This shaft takes torque from a belt pulley and drives an arm along a fixed rack.

All distances run from the shaft's pulley end. The pulley has an 8 mm bore, fills the first 20.2 mm and is held by one M4 set screw at 3.75 mm. A loose spacer follows. Two 608 bearings, 8 mm bore, occupy 25.8 to 32.8 mm and 41 to 48 mm. The rack is module 1, 20 degrees, 12.7 mm wide, centred at 56 mm, with its pitch line 15 mm from the axis.

The arm needs 150 N at the rack, with peaks of 240 N, in both directions and at up to 600 mm/s, for years of daily running. Make 300 a year.

A separate gear would need its own fixing in the few millimetres beyond the last bearing, so I cut the teeth on the shaft itself. A 15 mm pitch radius at module 1 means 30 teeth. The 12 mm face sits within the 12.7 mm rack. At 240 N the tooth root sees about 240 / (12 x 1 x 0.36) = 56 MPa, easy for C45 steel, which also turns and hobs well.

The shaft is 8 mm under the pulley and 8.006 mm at the bearings, for a light press. A collar of 11 mm, 2 mm long, bears on the inner ring and keeps the teeth clear of the bearing. At the middle of that bearing, 255 N x 11.5 mm bends the shaft to 58 MPa.

A flat, 0.5 mm deep and 8 mm long, gives the set screw a seat. At the peak of 3.6 N·m the screw sees about 1,030 N, in both directions. An M4 set screw holds about 1.7 kN at best, less than twice that, where a reversing load calls for four times. The screw alone is too weak, so I also bond the pulley to the shaft with retaining compound: 10 MPa over about 460 mm² at a radius of 4 mm carries 18 N·m, five times the peak. Shaft and bore are degreased first, the compound is kept out of the bearings, and the screw holds the pulley in place while it cures. After that the pulley comes off only with heat. This joint should still be tested for endurance. The part is blackened against rust.

CAD program (CadQuery, mm):

```python
"""Drive pinion."""

import math
import cadquery as cq


def about(middle, size):
    return middle - size / 2, middle + size / 2


SIDES = (-1, 1)
RACK_Y = 353
X_MODULE = 1
X_TEETH = 30
X_BACKLASH = 0.05
PULLEY_LONG = 20.2
DRIVE_BEARING_Y = 345
DRIVE_PULLEY_Y = 297
PINION_FACE, PINION_FLAT = about(RACK_Y - DRIVE_PULLEY_Y, 12), (3.5, 8)


def involute(plane, module, teeth, backlash):
    """The outline of a spur gear of 20 degrees, with a tooth on +x."""
    pitch, angle = module * teeth / 2, math.radians(20)
    base, root, tip = pitch * math.cos(angle), pitch - 1.25 * module, pitch + module

    def flank(r, middle, side):
        slope = math.acos(min(base / r, 1))
        half = (math.pi * module / 2 - backlash) / (2 * pitch) + math.tan(angle) - angle - math.tan(slope) + slope
        turn = middle + side * half
        return r * math.cos(turn), r * math.sin(turn)

    radii = (max(base, root + 0.2 * module), pitch, tip)
    outline = plane.moveTo(*flank(root, 0, -1))
    for k in range(teeth):
        middle, following = (2 * math.pi * n / teeth for n in (k, k + 1))
        up, down = ([flank(r, middle, side) for r in radii] for side in SIDES)
        outline = (
            outline.lineTo(*up[0])
            .threePointArc(up[1], up[2])
            .lineTo(*down[2])
            .threePointArc(down[1], down[0])
            .lineTo(*flank(root, middle, 1))
            .lineTo(*flank(root, following, -1))
        )
    return outline.close()


shoulder = DRIVE_BEARING_Y - DRIVE_PULLEY_Y
shaft = (
    cq.Workplane("XZ")
    .polyline([(0, 0), (3.5, 0), (4, 0.5), (4, PULLEY_LONG), (4.003, PULLEY_LONG + 0.5), (4.003, shoulder), (5.5, shoulder), (5.5, PINION_FACE[0]), (0, PINION_FACE[0])])
    .close()
    .revolve(360, (0, 0, 0), (0, 1, 0))
)
gear = involute(cq.Workplane("XY", origin=(0, 0, PINION_FACE[0])), X_MODULE, X_TEETH, X_BACKLASH).extrude(PINION_FACE[1] - PINION_FACE[0])

# flat for the set screw of the pulley, which is also bonded on
flat = cq.Workplane("XY", origin=(0, PINION_FLAT[0], 0)).box(8, 1, PINION_FLAT[1], centered=(True, False, False))

result = shaft.union(gear).cut(flat)
```
